Design the planet gear for the input stage of a small hip drive. Three share the load in each drive and there are two drives in a unit, so we need 6,000 a year.

The planet runs between a sun of 18 teeth and a fixed ring of 78, module 0.5, pressure angle 20°, with its axis 12 mm from the sun's. It turns on a ball bearing of 4 × 9 × 4 mm, whose outer ring is to sit tight in the gear. Between the carrier's face and the gear case there is 4.9 mm of axial room, and the bearing starts 0.3 mm above the carrier.

The sun brings 0.75 N m in normal use and 1.2 N m at peak, at up to 3,400 rpm. The load reverses with each stride. Grease for life, and the wearer will hear it.

Sun and ring fix the count: (78 − 18) / 2 = 30 teeth, so 15 mm pitch diameter and 16 mm over the tips.

At peak each mesh carries 1.2 / (0.0045 × 3) = 89 N. I make the gear 4 mm wide, the same as its bearing, so neither sticks out of the other. With a Lewis factor of 0.36 the tooth root sees 89 / (4 × 0.5 × 0.36) = 124 MPa. That is modest, but a planet's teeth bend both ways in every turn and the flanks are small. So the gear is hobbed from 16MnCr5 and case-hardened. The case is only 0.1 mm deep, a fifth of the module, which keeps a tough core in the teeth.

The bore is 8.99 mm, a 0.01 mm press on the bearing. About 2.4 mm of steel remains between bore and tooth roots. Each tooth is 0.04 mm thinner than nominal for backlash, and the bore's and tips' edges are broken by 0.2 mm.

CAD program (CadQuery, mm):

```python
"""Fast planet."""

import math
import cadquery as cq


def sin(degrees):
    return math.sin(math.radians(degrees))


def cos(degrees):
    return math.cos(math.radians(degrees))


def polar(radius, degrees):
    return radius * cos(degrees), radius * sin(degrees)


RING_FIT = 0.01
MODULE = 0.5
PLANET_TEETH = 30
BACKLASH = 0.04
PLANET_BEARING = (4, 9, 4)


def sleeve(inside, outside, z0, z1, edge=0.2):
    """A plain ring with broken edges."""
    return (
        cq.Workplane("XY", origin=(0, 0, z0))
        .circle(outside / 2)
        .circle(inside / 2)
        .extrude(z1 - z0)
        .faces("|Z")
        .edges()
        .chamfer(edge)
    )


def flank(teeth):
    """Root, pitch point and tip of an involute flank, as radius and angle from the middle of the tooth."""
    pitch = MODULE * teeth / 2

    def involute(radius):
        angle = math.acos(min(pitch * cos(20) / radius, 1))
        return math.degrees(math.tan(angle) - angle)

    half = 90 / teeth - math.degrees(BACKLASH / 2 / pitch) + involute(pitch)
    return [(r, half - involute(r)) for r in (pitch - MODULE * 1.25, pitch, pitch + MODULE)]


def toothed(workplane, teeth):
    """Draw the outline of a spur gear with a tooth on +x."""
    side, step = flank(teeth), 360 / teeth
    flanks = [[polar(r, k * step + way * a) for r, a in side[::-way]] for k in range(teeth) for way in (-1, 1)]
    outline = workplane.moveTo(*flanks[0][0])
    for a, b in zip(flanks, flanks[1:]):
        outline = outline.threePointArc(a[1], a[2]).lineTo(*b[0])
    return outline.threePointArc(flanks[-1][1], flanks[-1][2]).close()


PLANET_D = MODULE * (PLANET_TEETH + 2)
teeth = PLANET_TEETH
z0 = 0
z1 = PLANET_BEARING[2]

blank = sleeve(PLANET_BEARING[1] - RING_FIT, PLANET_D, z0, z1)
gaps = toothed(cq.Workplane("XY", origin=(0, 0, z0)).circle(MODULE * teeth), teeth).extrude(z1 - z0)

result = blank.cut(gaps)
```
